The operating panel of a lab instrument needs a coloured surround that holds a touch screen on a steel front, which leans back 12° above a crease and is upright below it; the flat room is 253 mm wide, 170 mm above the crease and 150 mm below. Measured up the slope from the crease and from the centreline, the steel has screw holes for 2.9 mm tapping screws at (±101, 28 and 138), and the screen is centred at 83 mm: a block of 165 x 104 x 7.6 mm on a 1.6 mm board of 188 x 108 mm, with holes for the same screws, whose heads are 2.4 mm high, at (±90, 33 and 133). Its socket stands 7 mm behind the board, 70 mm left of the centreline and 45 mm up, where the steel has an opening of 40 x 30 mm for the plug. A 2 mm front plate of 212.4 x 135.4 mm, with an opening of 152 x 94 mm for the fingers, is glued into the surround and lies flush over the screen's edge on foam squeezed to 1.4 mm; fingers tap with about 1 N, cloths bring 70% ethanol, and 300 are wanted a year.

The shape bends over a crease and carries a screen from behind, which sheet metal would need many pieces for. It is moulded in light blue ABS with 3 mm walls. Everything points square to the screen, so the tool needs no slides, and the side walls have 1° of draft.

The shell stands 16 mm off the steel. Front plate, foam, screen, board and screw heads add up to 2 + 1.4 + 7.6 + 1.6 + 2.4 = 15 mm, which leaves 1 mm behind the heads. Only the socket is deeper: it has 3.4 mm behind the board and reaches 3.6 mm into the steel's opening.

The front plate lies in a pocket of 213 x 136 mm, 2 mm deep. The wall behind it steps inward to stay 3 mm thick; otherwise 1 mm would be left. The window of 167 x 106 mm gives the screen 1 mm all round.

Eight bosses take the screws, four from the steel and four from the board. Their pilot holes run through to the pocket, where the front plate hides them. The screws from the steel all sit above the crease, so a bead of silicone along the lower rim holds the shell below it.

How ABS under screw load stands daily ethanol is to be tested.

The part in build123d (millimetres):

```python
"""Fascia. A shell that follows the crease; it leaves the mould square to the screen."""

from math import radians, tan
from build123d import *

SLOPE = 12
FASCIA_W, FASCIA_L, FASCIA_Y, FASCIA_H, FASCIA_R, WALL, DRAFT = 242, 258, 36, 16, 20, 3, 1
BEZEL_W, BEZEL_L, BEZEL_R, BEZEL_T = 213, 136, 10, 2
VIEW_Y = 83
LCD_W = 165
LCD_L = 104
LCD_Z = 5
PILOT_D = 2.3
UP = (Align.CENTER, Align.CENTER, Align.MIN)


def grid(width, length, x=0, y=0):
    """The four corners of a rectangle about (x, y)."""
    return [(x + u * width / 2, y + v * length / 2) for v in (-1, 1) for u in (-1, 1)]


FASCIA_SCREWS = grid(202, 110, y=VIEW_Y)
LCD_SCREWS = grid(180, 100, y=VIEW_Y)


def slab(width, length, thick, radius):
    with BuildPart() as part:
        with BuildSketch():
            RectangleRounded(width, length, radius)
        extrude(amount=thick)
    return part.part


def fascia_body(inset):
    top, drop = FASCIA_H - inset, FASCIA_L * tan(radians(SLOPE))
    knee = -top * tan(radians(SLOPE / 2))
    with BuildPart() as body:
        with BuildSketch(Plane.XY.offset(top)), Locations((0, FASCIA_Y)):
            RectangleRounded(FASCIA_W - 2 * inset, FASCIA_L - 2 * inset, FASCIA_R - inset)
        extrude(amount=-3 * FASCIA_H, taper=-DRAFT)
        with BuildSketch(Plane.YZ):
            Polygon((0, 0), (FASCIA_L, 0), (FASCIA_L, top), (knee, top), (knee - FASCIA_L, top - drop), (-FASCIA_L, -drop), align=None)
        extrude(amount=FASCIA_W, both=True, mode=Mode.INTERSECT)
        front = body.faces().filter_by(lambda face: face.normal_at().Z > 0.9)
        fillet([edge for edge in front.edges() if edge.length < FASCIA_W - 2 * inset - 1], 1.5)
    return body.part


seat = FASCIA_H - BEZEL_T
with BuildPart() as fascia:
    add(fascia_body(0))
    add(fascia_body(WALL), mode=Mode.SUBTRACT)
    with Locations((0, VIEW_Y, seat - WALL)):
        add(slab(BEZEL_W + 2 * WALL, BEZEL_L + 2 * WALL, WALL, BEZEL_R + WALL))
    with Locations((0, VIEW_Y, seat)):
        add(slab(BEZEL_W, BEZEL_L, BEZEL_T, BEZEL_R), mode=Mode.SUBTRACT)
    with Locations((0, VIEW_Y, seat - WALL)):
        add(slab(LCD_W + 2, LCD_L + 2, WALL, 1), mode=Mode.SUBTRACT)
    for places, foot in ((FASCIA_SCREWS, 0), (LCD_SCREWS, LCD_Z)):  # bosses
        with Locations(*[(x, y, foot) for x, y in places]):
            Cone(3.2, 3.4, seat - WALL - foot, align=UP)
            Cone(PILOT_D / 2 + 0.07, PILOT_D / 2 - 0.07, seat - foot, align=UP, mode=Mode.SUBTRACT)

result = fascia.part
```
